- Closes the rear of a robot's base and carries its two cable connectors. 120 a year.
- Datum, seen from outside: u to the right from the middle, v up from the floor.
- Base: opening u ±110, v 15 to 98, in a milled face 256 × 114 mm. M5 threads at u = −112, −43, −21, 45 and 112, each at v = 7.5 and 106.5.
- Power connector: body 110 × 34 mm, flange 140 × 43 mm, four M4 screws on 130 × 32 mm.
- Signal connector: body 63 × 34 mm, flange 93 × 43 mm, four M4 screws on 83 × 32 mm.
- A separate battery cover lies on the plate from u = −125 to −27, over its full height. Pack and board behind it fill 71 × 72 mm, centred on (−72, 57), and must come out with both connectors still plugged in.
- One M4 earth point.
- Rough plugging, dust.

One flat plate has to take two connectors and still let the battery out. I make it 250 × 111 mm in DC01 sheet, laser-cut, tapped and powder-coated. It is 4 mm thick, so M4 threads cut straight into it have more than five turns, and no nuts are needed behind.

The battery window is 74 × 77 mm, just larger than pack and board, and the cover laps it by 8 mm or more on every side. The connectors share the rest. The power connector sits at (46.5, 80) and the signal connector at (70, 34), which leaves 3 mm between their flanges and keeps both bodies inside the base's opening. The power flange stays 3.5 mm clear of the battery cover.

Six M5 screws hold the plate alone, and the four on the battery's side go through cover and plate together. The earth thread is in the web between window and signal connector. Powder would insulate its lug, so the inner face is masked round it, 12 mm across, and all threads are plugged while the plate is coated.

CAD program (CadQuery, mm):

```python
"""Connector plate."""

import cadquery as cq

CLEARANCE = {5: 5.5}


def oblong(u0, u1, v0, v1, r, thick):
    return (
        cq.Workplane("XY", origin=((u0 + u1) / 2, (v0 + v1) / 2, 0))
        .rect(u1 - u0, v1 - v0)
        .extrude(thick)
        .edges("|Z")
        .fillet(r)
    )


PLATE_OUTLINE, PLATE_THICK, PLATE_ROWS = (-125, 125, 2, 113, 4), 4, (7.5, 106.5)
BATTERY_WINDOW = (-109, -35, 19, 96, 4)
POWER_CONNECTOR, SIGNAL_CONNECTOR = ((46.5, 80), 130), ((70, 34), 83)
CONNECTORS = (POWER_CONNECTOR, SIGNAL_CONNECTOR)
PLUG_PITCH = 32
PLUG_HOLE = 36
EARTH_AT = (-15, 30)


def corners(u, v, at=(0, 0)):
    return [(at[0] + a * u / 2, at[1] + b * v / 2) for a, b in ((1, 1), (-1, 1), (-1, -1), (1, -1))]


PLATE_SCREWS, BATTERY_COVER_SCREWS = ([(x, z) for x in row for z in PLATE_ROWS] for row in ((-21, 45, 112), (-112, -43)))
PLUG_SCREWS = [p for at, pitch in CONNECTORS for p in corners(pitch, PLUG_PITCH, at)]


def across(pitch, longer, wide, r, at=(0, 0)):
    """An outline round a connector's middle, so much longer than the pitch of its screws."""
    return at[0] - (pitch + longer) / 2, at[0] + (pitch + longer) / 2, at[1] - wide / 2, at[1] + wide / 2, r


PLUG_HOLES = [across(pitch, -18, PLUG_HOLE, 2, at) for at, pitch in CONNECTORS]

plate = oblong(*PLATE_OUTLINE, PLATE_THICK)
for hole in (*PLUG_HOLES, BATTERY_WINDOW):
    plate = plate.cut(oblong(*hole, PLATE_THICK))

plate = (
    plate.faces(">Z")
    .workplane(origin=(0, 0, 0))
    .pushPoints(PLATE_SCREWS + BATTERY_COVER_SCREWS)
    .hole(CLEARANCE[5])
    .faces(">Z")
    .workplane(origin=(0, 0, 0))
    .pushPoints(PLUG_SCREWS + [EARTH_AT])
    .hole(4)
)

result = plate
```
